Datum: middle of the pod's underside; x along the arm, z up.
- Job: the lower half of a wrist-worn pod for two stacked circuit boards.
- Boards 49 x 21 x 0.8, undersides at z = 3.2 and 7.5, with 2.7 holes at (±21.5, ±7.5). The lower one has a bay in each long edge: 12.6 wide at x = 0, in to y = 9.2, and 9.1 wide at x = 13.6, in to y = -7.8. Solder legs reach 0.6 below the lower one.
- Spring-pin block 5 x 13.2 at (5, 0), its face at z = 1 in an opening in the floor. The dock's contact block, of the same plan, comes up into that opening from below.
- Magnets 3 x 10 x 2 at x = ±24, 0.05 inside the underside, so that pod and dock seat first.
- Strap 33 wide, up to 2.2 thick, centred at x = 5, running along y underneath, with a 3.3 mm hole at x = -5 and a 6 x 14.2 window round the contacts. The pod must stay on it under a 20 N snag.
- The dock below leaves pockets 4.4 deep: two of 37.8 x 4.6 at y = ±10, and one of 4.1 diameter at x = -5.
- Flat links 4.5 x 1.5 leave at x = 0 on +y (z = 5.6) and x = 13.6 on -y (z = 2.15), with stops 8.5 x 2.5 x 2.7 inside.
- Snap-on lid, 54 x 26 outside, 51.4 x 23.4 inside.
- Sweat; 100 made yearly.

The snag decides the underside. Two closed slots, 33.6 x 2.3, thread the strap like a buckle, with a 3.5 mm stud between them. Each bar is 4 x 1.8. With 20 N spread on one bar it sees about 42 MPa if its ends are free and 28 if the legs hold them, so a sample gets a pull test. The slots' corners are rounded to R1, where the bars bend hardest. The bars end 4.1 below the floor, 0.3 clear of the dock's pockets.

I print it in resin, floor down, so supports touch only the underside and never the lip.

The floor is 1.2 thick. Four stepped posts carry the lower board and run on as 2.4 mm pegs through both. The magnets sit in blind pockets under 0.7 of resin, so sweat has no way in past them. A collar round the spring-pin block holds sealant. Where the links leave, the wall is notched to 4.9, so the 8.5 stops bear behind it. On the +y side the stop bears on the lip, which I thicken and raise, because that link runs higher.

CAD program (CadQuery, mm):

```python
"""Centre base."""

import math
import cadquery as cq

STRAP, STRAP_WIDE, STRAP_AHEAD = 1.5, 33, 5
TAPE = 0.7
SLOT = STRAP + TAPE + 0.1
SLOT_WIDE = STRAP_WIDE + 0.6
BAR = 1.8
STUD_D = 3.5
STUD_LONG = 3.3
SLOT_ROUND, MOUTH_DEEP, MOUTH_SLOPE = 1, 0.3, 30  # the slots' round corners, where the bars bend hardest, and the lead-in at each mouth
CENTRE_BARS = (10, 4)
CENTRE_STUD = -10
POD_WIDE = 26
POD_HIGH = 12
CENTRE_LONG = 54
CENTRE_ROUND = 6
PARTING = 3.5
EDGE = 1.2
WALL = 1.3
FLOOR = 1.2
LIP = 0.8
LIP_HIGH = 2.6
PLAY = 0.15
RIM = WALL + PLAY + LIP
SIDE = POD_WIDE / 2
SEAM = 0.25
BARB = 0.4
BARB_LONG = 4
BARB_Z = PARTING + 1.2
CENTRE_SNAPS = (-9, 9)
LINK_WIDE = 4.5
LINK_THICK = 1.5
GROMMET_WIDE = 8.5
GROMMET_LONG = 2.5
GROMMET_HIGH = 2.7
GROMMET_SUNK = 0.4
CHEEK_Y = 9.5
CHEEK_LONG = 12
CHEEK_TOP = 7
NOTCH = LINK_WIDE + 0.4
NOTCH_HIGH = LINK_THICK + 0.4
CONTACT_LONG = 13.2
CONTACT_WIDE = 5
CONTACT_ROUND = 1
MAGNET_X = 24
MAGNET_LONG = 10
MAGNET_WIDE = 3
MAGNET_POCKET = 2.25
BOARD = 0.8
DRIVER_Z = 3.2
STACK_HIGH = 3.5
LEG_OUT = 0.6
PEG_OUT = 2
CONTROL_Z = DRIVER_Z + BOARD + STACK_HIGH
POSTS = [(x, y) for x in (-21.5, 21.5) for y in (-7.5, 7.5)]
POST_D = 4.4
PEG_D = 2.4
LEAD_AT, LEAD_Z = (13.6, -3.5), FLOOR - GROMMET_SUNK + GROMMET_HIGH / 2  # the power link comes in at this height, and is soldered into the driver board from below
CELL_LEAD_Z = 5.6
RIBBON = 0.2
GROMMET_Y = SIDE - RIM - PLAY - GROMMET_LONG  # its inner end, off the pod's middle


def rounded(long, wide, corner):
    """A rectangle with round corners."""
    return cq.Sketch().rect(long, wide).vertices().fillet(corner)


def contact_outline(more=0.0):
    """The plan of the connector's two halves, grown by more all round."""
    return rounded(CONTACT_WIDE + 2 * more, CONTACT_LONG + 2 * more, CONTACT_ROUND + more)


def magnet_blocks(z, high, more):
    """A block from z up at each magnet's place, larger than it by more all round."""
    return (
        cq.Workplane("XY", origin=(0, 0, z))
        .pushPoints([(-MAGNET_X, 0), (MAGNET_X, 0)])
        .rect(MAGNET_WIDE + 2 * more, MAGNET_LONG + 2 * more)
        .extrude(high)
    )


def wedges(xs, opens):
    """A pod's snaps, each with a 30 degree lead-in: square hooks on one long side, 45 degree ramps on the side that opens."""
    root, tip, high = SIDE - WALL - PLAY - 0.05, SIDE - WALL + BARB, BARB_Z + 0.1
    snaps = []
    for side in (-1, 1):
        ramp = tip - root if side == opens else 0
        section = [
            (side * root, BARB_Z - ramp),
            (side * tip, BARB_Z),
            (side * tip, high),
            (side * root, high + (tip - root) / math.tan(math.radians(30))),
        ]
        for x in xs:
            snaps.append(cq.Workplane("YZ", origin=(x - BARB_LONG / 2, 0, 0)).polyline(section).close().extrude(BARB_LONG))
    return snaps


def buckle(x, bars, stud):
    """Under a pod's floor: two bars that close slots round the strap, whose middle is at x, and the stud between them"""
    y, wide = bars
    high = FLOOR + SLOT + BAR
    bar = (
        cq.Workplane("XZ", origin=(x, wide / 2 - y, FLOOR - high / 2))
        .rect(SLOT_WIDE + 2 * BAR, high)
        .extrude(wide)
        .edges("|Y and <Z")
        .fillet(1)
    )
    slot = (
        cq.Workplane("XZ", origin=(x, wide / 2 - y, -SLOT / 2))
        .placeSketch(rounded(SLOT_WIDE, SLOT, SLOT_ROUND))
        .extrude(wide)
    )
    bar = bar.cut(slot)
    for side in (-1, 1):  # the slot has a lead-in at both mouths
        plane = cq.Plane((x, side * wide / 2 - y, -SLOT / 2 - MOUTH_DEEP), (1, 0, 0), (0, -side, 0))
        mouth = (
            cq.Workplane(plane)
            .placeSketch(rounded(STRAP_WIDE, SLOT, SLOT_ROUND))
            .extrude(2 * MOUTH_DEEP, taper=MOUTH_SLOPE)
        )
        bar = bar.cut(mouth)
    pin = (
        cq.Workplane("XY", origin=(x + stud, 0, 0))
        .circle(STUD_D / 2)
        .extrude(-STUD_LONG)
        .faces("<Z")
        .edges()
        .chamfer(0.5)
    )
    return [bar, bar.mirror("XZ"), pin]


def tray(long, corner, snaps, opens, strap_x, bars, stud=0):
    """A pod's base: a closed floor, the rim, the lip that locates the lid, its barbs, and the strap's buckle."""
    body = (
        cq.Workplane("XY")
        .placeSketch(rounded(long, POD_WIDE, corner))
        .extrude(PARTING)
        .faces("<Z")
        .edges()
        .fillet(EDGE)
        .faces(">Z")
        .edges()
        .chamfer(SEAM)
    )
    lip = (
        cq.Workplane("XY", origin=(0, 0, PARTING))
        .placeSketch(rounded(long - 2 * (WALL + PLAY), POD_WIDE - 2 * (WALL + PLAY), corner - WALL - PLAY))
        .extrude(LIP_HIGH)
        .faces(">Z")
        .edges()
        .chamfer(0.2)
    )
    body = body.union(lip)
    for snap in wedges(snaps, opens):
        body = body.union(snap)
    inside = (
        cq.Workplane("XY", origin=(0, 0, FLOOR))
        .placeSketch(rounded(long - 2 * RIM, POD_WIDE - 2 * RIM, corner - RIM))
        .extrude(POD_HIGH)
    )
    body = body.cut(inside)
    for piece in buckle(strap_x, bars, stud):
        body = body.union(piece)
    return body


def notch(x, y, wide, z0, z1, long=6):
    """A gap in a pod's long wall."""
    return cq.Workplane("XY", origin=(x, y, z0)).box(wide, long, z1 - z0, centered=(True, True, False))


def post(at, steps):
    """A stepped post on a pod's floor, as (diameter, top) from below"""
    outline = [(0, FLOOR - 0.2)]
    for d, top in steps:
        outline += [(d / 2, outline[-1][1]), (d / 2, top)]
    r, top = outline.pop()
    outline += [(r, top - 0.3), (r - 0.3, top), (0, top)]
    return cq.Workplane("XZ", origin=(*at, 0)).polyline(outline).close().revolve(360, (0, 0, 0), (0, 1, 0))


def abutment(x, y, long, top):
    """The lip made thicker, in to y, and higher, where a grommet bears on it"""
    outer = math.copysign(SIDE - WALL - PLAY, y)
    block = notch(x, (y + outer) / 2, long, FLOOR - RIBBON, top, abs(outer - y))
    return block.faces(">Z").edges().chamfer(0.3)


part = tray(CENTRE_LONG, CENTRE_ROUND, CENTRE_SNAPS, -1, STRAP_AHEAD, CENTRE_BARS, CENTRE_STUD)
for at in POSTS:
    part = part.union(post(at, [(POST_D, DRIVER_Z), (PEG_D, CONTROL_Z + BOARD + PEG_OUT)]))

# the collar of the spring pins
collar = (
    cq.Workplane("XY", origin=(STRAP_AHEAD, 0, FLOOR))
    .placeSketch(contact_outline(1.2))
    .extrude(DRIVER_Z - FLOOR - LEG_OUT)
)
contact = cq.Workplane("XY", origin=(STRAP_AHEAD, 0, 0)).placeSketch(contact_outline(PLAY)).extrude(DRIVER_Z)
part = part.union(collar).cut(contact)

# the magnets' blind pockets
part = part.union(magnet_blocks(FLOOR, MAGNET_POCKET + 0.7 - FLOOR, 0.8))
part = part.cut(magnet_blocks(0, MAGNET_POCKET, 0.1))

part = part.union(abutment(0, CHEEK_Y, CHEEK_LONG, CHEEK_TOP))
part = part.cut(notch(0, SIDE - RIM, NOTCH, CELL_LEAD_Z - NOTCH_HIGH / 2, POD_HIGH))  # the cell link's way out
part = part.cut(notch(LEAD_AT[0], -SIDE, NOTCH, LEAD_Z - NOTCH_HIGH / 2, POD_HIGH))  # the power link's way out, on the -y side
part = part.cut(
    notch(LEAD_AT[0], -GROMMET_Y - GROMMET_LONG / 2, GROMMET_WIDE + 2 * PLAY, FLOOR - GROMMET_SUNK, FLOOR, GROMMET_LONG + 2 * PLAY)
)  # its grommet's seat

result = part
```
